Cables enter a control cabinet through two gland plates screwed onto its floor. The joint between plate and floor must keep out dust and splashing water, with IP54 as the aim.

- Datum: the middle of the floor's opening, which is 240 × 110 with corners of radius 10. Cable glands and their nuts fill much of it, so it must stay clear.
- The plate is flat steel, 284 × 154 with corners of radius 5, centred on the opening. The seal should not show beyond it.
- Six screws clamp the plate, at x 0 and ±131, y ±66. Around each, between floor and plate, lies a steel washer 12 across and 1.6 thick. The washers take the screws' force and fix the gap at 1.6.
- The floor is painted and the plate is galvanised; both are flat sheet.
- Up to 50 °C inside. The plate may be taken off to add glands, and the seal is then used again.
- 600 a year.

The washers fix the gap at 1.6, so the seal must be thicker than that and soft enough not to lift the plate off them. Closed-cell EPDM foam, 2.4 thick, is squeezed by a third: (2.4 − 1.6) / 2.4. Closed cells don't soak up water, and because the washers stop the screws, the foam can't be crushed and can be used again.

- **Outline:** 284 × 154, the same as the plate, so nothing shows and the whole overlap seals.
- **Opening:** 240 × 110 with corners of radius 10, as in the floor. This leaves a rim 22 wide and keeps foam away from the glands' nuts.
- **Holes:** six of 12, which hold the washers in place while the plate is laid on. They sit in the middle of the rim, so 5 of foam remains on both sides of each washer, and water has no way round to the screw.
- **Making:** outline, opening and holes are cut in one stroke of a steel-rule die.

The part in OpenSCAD (millimetres):

```openscad
// Gland plate gasket.

$fn = 96;

ENTRY_L = 240;
ENTRY_W = 110;
ENTRY_RIM = 22;
ENTRY_R = 10;
ENTRY_RIM_R = 5;
ENTRY_GASKET_T = 2.4;
ENTRY_SPACER_D = 12;

function row(count, pitch, middle = 0) =
    [for (k = [0 : count - 1]) middle + (k - (count - 1) / 2) * pitch];

ENTRY_SCREWS = [
    for (x = row(3, (ENTRY_L + ENTRY_RIM) / 2), y = row(2, ENTRY_W + ENTRY_RIM)) [x, y]
];

module rounded_rectangle(width, height, radius) {
    offset(r = radius)
        square([width - 2 * radius, height - 2 * radius], center = true);
}

module entry_cover(hole) {
    difference() {
        rounded_rectangle(ENTRY_L + 2 * ENTRY_RIM, ENTRY_W + 2 * ENTRY_RIM, ENTRY_RIM_R);
        for (at = ENTRY_SCREWS)
            translate(at) circle(d = hole);
    }
}

module gland_plate_gasket() {
    linear_extrude(ENTRY_GASKET_T)
        difference() {
            entry_cover(ENTRY_SPACER_D);
            rounded_rectangle(ENTRY_L, ENTRY_W, ENTRY_R);
        }
}

gland_plate_gasket();
```
